An operator's console stands on the wet deck of a threading machine. This part is its floor and its low front, and carries the lower edge of the sloping control face.
- Datum: the console's front left corner on the deck; x to the right, y back, z up, in mm.
- End plates fill x 0 to 2 and 408 to 410. The back sheet's inner face is at y 142.
- The control face starts at z 37 and leans back at 52 degrees from the deck. It lies on foam 14 wide. Three M5 screws hold its lower edge, 8 up the slope, at x 16, 205 and 394.
- The deck has M6 threads at x 30 and 290, y 30 and 85.
- Cables rise through a welded ring in the deck at x 335, y 94, which is 60 across and 15 high.
- Operators lean on the console and strike its stop button.
- 400 a year.

Floor, front and the ledge for the control face are one strip of 2 mm DC01, laser-cut and bent twice. Folding leaves no seam along the front's lower edge, where coolant on the deck would find it first.

The strip is 406 mm long and 142 deep, so it fits between the end plates and against the back, and is welded to them. The front rises 37 mm. There the sheet turns back at 52 degrees into a ledge 17 mm wide, 3 mm more than the foam.

The ledge has three 6.4 mm holes for clinch nuts, because 2 mm of sheet would give an M5 screw only two and a half turns. Four 6.6 mm holes in the floor take the deck screws.

The cable opening is 68 mm across, 4 mm clear of the ring all round, so the console drops over it easily. The ring, not this sheet, holds the water back.

The part in CadQuery (millimetres):

```python
"""Console base."""

from math import cos, radians, sin
import cadquery as cq

SHEET = 2
CONSOLE_L = 410
CONSOLE_D = 144
CONSOLE_LIP, SLOPE, SLOPE_L, SLOPE_FLANGE = 37, 52, 176, 17
FACE_SCREWS = [(x, s) for x in (16, CONSOLE_L / 2, CONSOLE_L - 16) for s in (8, SLOPE_L - 8)]
CONSOLE_SCREWS = [(x, y) for x in (30, 290) for y in (30, 85)]
CONSOLE_HOLE = (335, 94)
UPSTAND_D = 60
CLEAR = {4: 4.5, 5: 5.5, 6: 6.6, 8: 9, 10: 11, 12: 13.5}
CLINCH = {4: (5.4, 7.9, 2), 5: (6.4, 8.7, 2), 6: (8.7, 11, 4)}  # hole, body, height


def bends(*points):
    """The bend edges, along x, through the given (y, z) points."""
    first, second = (cq.selectors.NearestToPointSelector((CONSOLE_L / 2, y, z)) for y, z in points)
    return first + second


c, s = cos(radians(SLOPE)), sin(radians(SLOPE))
FACE = cq.Plane(origin=(0, 0, CONSOLE_LIP), xDir=(1, 0, 0), normal=(0, -s, c))

# Folded sheet, in section: the outside, then back along the inside
tip = (SLOPE_FLANGE * c, CONSOLE_LIP + SLOPE_FLANGE * s)
knee = (0, CONSOLE_LIP)
inner_knee = (SHEET, CONSOLE_LIP - SHEET * c / (1 + s))
inner_heel = (SHEET, SHEET)

base = (
    cq.Workplane("YZ", origin=(SHEET, 0, 0))
    .polyline([
        tip,
        knee,
        (0, 0),
        (CONSOLE_D - SHEET, 0),
        (CONSOLE_D - SHEET, SHEET),
        inner_heel,
        inner_knee,
        (tip[0] + SHEET * s, tip[1] - SHEET * c),
    ])
    .close()
    .extrude(CONSOLE_L - 2 * SHEET)
)
base = base.edges("|X").edges(bends(inner_knee, inner_heel)).fillet(SHEET)
base = base.edges("|X").edges(bends(knee, (0, 0))).fillet(2 * SHEET)

face_holes = cq.Workplane(FACE).pushPoints(FACE_SCREWS[::2]).circle(CLINCH[5][0] / 2).extrude(-SHEET)
screw_holes = cq.Workplane("XY").pushPoints(CONSOLE_SCREWS).circle(CLEAR[6] / 2).extrude(SHEET)
upstand_hole = cq.Workplane("XY").center(*CONSOLE_HOLE).circle((UPSTAND_D + 8) / 2).extrude(SHEET)

result = base.cut(face_holes).cut(screw_holes).cut(upstand_hole)
```
